This window closes one face of a 46 mm toy cube, hides a dot display when it is off, and carries that display behind it. Take the cube's outer face as datum. The opening is 34 mm square with 8 mm corner radii, in a frame whose lips are 1.2 mm thick; behind the lips there is room for 36.2 mm square with 9.1 mm radii. The display is a stack 3.35 mm thick, made of a light grid and a circuit board, and its back must lie 5.65 mm below the datum on fixed ribs, which leave a gap 3 mm wide at the middle of each side. Its lit field is 31.6 mm square and must stay clear. A 110 N push may land on the middle, and 10,000 are needed a year.

The window must pass light yet look dark, and take a hard push, so it is moulded in smoked polycarbonate.

The depth sets its thickness: 5.65 − 3.35 = 2.3 mm. The front 1.2 mm fills the opening at 33.8 mm square, leaving 0.1 mm all round. Behind it a 36 mm flange laps the frame's lips by 1 mm a side, so the window cannot come out forwards.

Four 1.5 mm studs stand at the middles of the sides, 16.9 mm from centre. That puts them on the flange and outside the lit field. They pass through grid and board, and their ends are formed into 2.6 mm heads, which lie in the gaps between the ribs.

As a beam across the field, 110 N gives 110 × 31.6/4 = 869 N·mm. Over 31.6 × 2.3²/6 = 27.9 mm³, that is 31 MPa, about half of what polycarbonate yields at.

CAD program (CadQuery, mm):

```python
"""Display window."""

import math
import cadquery as cq

DRAFT = 1
CORE_DRAFT = 0.6
FIT = 0.1
CORE_SLOPE = math.tan(math.radians(CORE_DRAFT))
STUD_D, STUD_HEAD_D, STUD_HEAD_T = 1.5, 2.6, 0.6  # heat stakes
OPENING = 34
OPENING_R = 8
LIP_T = 1.2
PANEL_T, PANEL_EDGE, PANEL_LAP = 2.3, 0.2, 1
BOARD_T = 1
DIFFUSER_T = 0.25
GRID_T = 1
LED_ROOM = 1.1
DISPLAY_STUDS = [(16.9, 0), (0, 16.9), (-16.9, 0), (0, -16.9)]
DISPLAY_DEPTH = PANEL_T + DIFFUSER_T + GRID_T + LED_ROOM + BOARD_T


def level(z):
    return cq.Workplane("XY", origin=(0, 0, z))


def rounded_square(side, r):
    return cq.Sketch().rect(side, side).vertices().fillet(r)


def stake(grip, staked=True, d=STUD_D, head_d=STUD_HEAD_D, head_t=STUD_HEAD_T):
    """Stud that rises from z = 0 through a board, with its head formed or as moulded."""
    length = grip if staked else grip + head_t * (head_d / (d - 2 * grip * CORE_SLOPE)) ** 2
    part = level(0).circle(d / 2).extrude(length, taper=CORE_DRAFT)
    if staked:
        part = part.union(level(grip).circle(head_d / 2).extrude(head_t))
    return part


def panel_plate():
    """Plate that fills a cube's opening, outer face on z = 0, with its flange behind the frame's lips."""
    plate = (
        level(-LIP_T)
        .placeSketch(rounded_square(OPENING - 2 * FIT, OPENING_R - FIT))
        .extrude(LIP_T)
        .faces(">Z")
        .edges()
        .chamfer(PANEL_EDGE)
    )
    flange = (
        level(-LIP_T)
        .placeSketch(rounded_square(OPENING + 2 * PANEL_LAP, OPENING_R + PANEL_LAP))
        .extrude(LIP_T - PANEL_T, taper=DRAFT)
    )
    return plate.union(flange)


staked = True

window = panel_plate()
stud = stake(DISPLAY_DEPTH - PANEL_T, staked).rotate((0, 0, 0), (1, 0, 0), 180)
for x, y in DISPLAY_STUDS:
    window = window.union(stud.translate((x, y, -PANEL_T)))

result = window
```
